This cover keeps knocks and blown grass off a drone's electronics, must let satellite signals in, and comes off by hand; 300 are wanted a year. Heights count from its rim. Inside stand a board with corners 85.1 mm from the centre at 15.5 to 17.1 mm height, and a 72 mm round board whose aerial tops out at 64.6 mm; hook-and-loop dots, 14 mm across, join the cover to four upright tabs on the diagonals, whose faces lie 86 mm from the centre, the dots' middles at 8 mm. Four 10 mm square tubes leave crosswise, their tops at 8 mm, with bundles of wires beside them, and the cover sees only dry weather and its own weight.

A thin, light shell that passes radio signals points to plastic sheet. At 300 a year, PETG drawn over one raised tool costs far less than an injection mould.

The rim is 90 mm in radius and the wall 0.9 mm. The side leans in 1 mm over its first 17 mm, so that it leaves the tool, and keeps about 2.6 mm between its inside and the tabs for the dots. The lower board's corners clear the shoulder by almost 2 mm. Above that the side slopes in to a rounded crown 87 mm high, well over the aerial. Radii of 8 and 22 mm at the bends keep the sheet from thinning at a sharp edge.

Routed arches let tubes and wires out, so the dome lifts straight off without unplugging anything. They are 78 mm wide and 12 high over one pair of tubes, and 108 by 20 over the other. Air passes through them too.

The model, in CadQuery:

```python
"""Dome."""

import math
import cadquery as cq

DOME_WALL = 0.9
DOME = [(90, 0, 0), (89, 17, 8), (30, 84, 22)]  # radius, height, corner radius
DOME_CROWN, DOME_CROWN_R = 88, 120
ARCHES = [(78, 12), (108, 20)]  # span and rise over the tubes along X, and over those along Y


def dome_body(inset=0.0, below=0.0):
    """The solid within the dome's outer face, or within a face that lies inset from it."""
    corners = [(0, DOME_CROWN, DOME_CROWN_R), *DOME[::-1]]
    # how steeply each side falls, from the crown outwards
    falls = [math.atan2(a[1] - b[1], b[0] - a[0]) for a, b in zip(corners, corners[1:])]
    profile = cq.Workplane("XZ").moveTo(0, -below)
    for (x, z, r), before, after in zip(corners, [-falls[0]] + falls, falls):
        middle, reach = (before + after) / 2, r / math.cos((after - before) / 2)
        cx, cz = x - reach * math.sin(middle), z - reach * math.cos(middle)
        first = max(before, 0)  # the crown's arc starts on the axis
        start, mid, end = [
            (cx + (r - inset) * math.sin(t), cz + (r - inset) * math.cos(t))
            for t in (first, (first + after) / 2, after)
        ]
        profile = profile.lineTo(*start).threePointArc(mid, end)
    foot = end[0] + (end[1] + below) / math.tan(falls[-1])
    return profile.lineTo(foot, -below).close().revolve(360, (0, 0, 0), (0, 1, 0))


def arch_radius(span, rise):
    return (span ** 2 / 4 + rise ** 2) / (2 * rise)


outside, inside = dome_body(), dome_body(DOME_WALL, 1)
dome = outside.cut(inside)
for plane, (span, rise) in zip(("YZ", "XZ"), ARCHES):
    radius = arch_radius(span, rise)
    arch = cq.Workplane(plane).center(0, rise - radius).circle(radius).extrude(DOME[0][0] + 1, both=True)
    dome = dome.cut(arch)

result = dome
```
